- Side plate of a rocking bogie under a pallet truck's load leg. Two plates hold two load rollers between them.
- Datum: the pivot axis, 50 mm above the floor.
- Pivot: a fixed 20 mm pin in a flanged plain bush, 23 mm outside, with a flange 30 x 1.5 on the plate's outer side.
- Roller axles: 20 mm, 55 mm to each side and 8 mm below the pivot. They may neither turn nor slide.
- Across the bogie, rollers and washers reach 36.5 mm from the middle; the leg's walls stand at 50 mm.
- The bogie rocks at least 4 degrees each way, then rests against bridges 20 mm above the pivot, which lie 91 to 125 mm out on both sides.
- Load: 7.3 kN a bogie, at worst all on one roller.
- Dust and grit from a dry floor.
- 1200 a year.

The room across the bogie sets the thickness. From 36.8 mm, a 10 mm plate and the bush's flange reach 48.3, which leaves 1.7 mm a side for shims.

With the whole load on one roller, a plate takes 3.65 kN at 55 mm. The pivot is free to turn, so the bogie rocks until its end rests against a bridge, 99 mm out. The bridge then takes 2.03 kN and the pivot 1.62 kN, which makes 89 N m at the axle. There the plate is 38 mm high with a 20 mm bore, the cross pin's hole leaves 5 mm of its thickness, and it sees about 93 MPa. With both rollers loaded alike, the worst section is at the pivot, 46 mm high with a 23 mm hole: 100 N m and about 40 MPa. S355 plate carries both easily.

The outline is laser cut; the bores are then drilled and reamed, because they seat a bush and two axles. A 5 mm hole runs down through the plate's edge at each axle for a cross pin, which stops the axle from turning and sliding.

The ends reach 105 mm out and 12 mm up, so their rounded corners meet the bridges after 4.6 degrees. The underside stays 24 mm off the floor when level. Tumbling takes off the cut edges.

The part in build123d (millimetres):

```python
"""Bogie plate."""

from math import radians, sin, tan
from build123d import *

PIVOT_Z = 50
PIN_D = 20
TANDEM = 110
LOAD_D = 84
BOGIE_T = 10
BOGIE_END = 105
BOGIE_TOP = 12
BOGIE_R = 5
PIVOT_BUSH_D = 23
SIDES = (-1, 1)


def both_ways(half):
    """The points of a right half, continued by their mirror image."""
    return [(-p[0], *p[1:]) for p in reversed(half)] + list(half)


def profile(plane, points):
    """A closed outline through (a, b) or (a, b, corner radius)."""
    corners, stops = [Vector(p[0], p[1]) for p in points], []
    for k, corner in enumerate(corners):
        r = points[k][2] if len(points[k]) > 2 else 0
        back, ahead = (corners[k - 1] - corner).normalized(), (corners[(k + 1) % len(corners)] - corner).normalized()
        half = radians(back.get_angle(ahead)) / 2
        stops.append([corner + back * (r / tan(half)), corner + (back + ahead).normalized() * (r / sin(half) - r), corner + ahead * (r / tan(half))] if r else [corner])
    with BuildSketch(plane) as sketch:
        with BuildLine():
            for before, stop in zip(stops[-1:] + stops, stops):
                if (stop[0] - before[-1]).length > 1e-6:
                    Line(before[-1], stop[0])
                if len(stop) == 3:
                    ThreePointArc(*stop)
        make_face()
    return sketch.sketch


def holes(plane, d, points, depth=None):
    with Locations(plane), Locations(*points):
        Hole(d / 2, depth)


AXLE_DROP = PIVOT_Z - LOAD_D / 2

low = -AXLE_DROP - 18
with BuildPart() as p:
    half = [(15, 20, 10), (40, BOGIE_TOP, 10), (BOGIE_END, BOGIE_TOP, BOGIE_R), (BOGIE_END, 0, BOGIE_R), (TANDEM / 2 + 15, low, 15)]
    extrude(profile(Plane.YZ, both_ways(half)), BOGIE_T / 2, both=True)
    holes(Plane.YZ, PIVOT_BUSH_D, [(0, 0)])
    holes(Plane.YZ, PIN_D, [(s * TANDEM / 2, -AXLE_DROP) for s in SIDES])
    holes(Plane.XY, 5, [(0, s * TANDEM / 2) for s in SIDES])

result = p.part
```
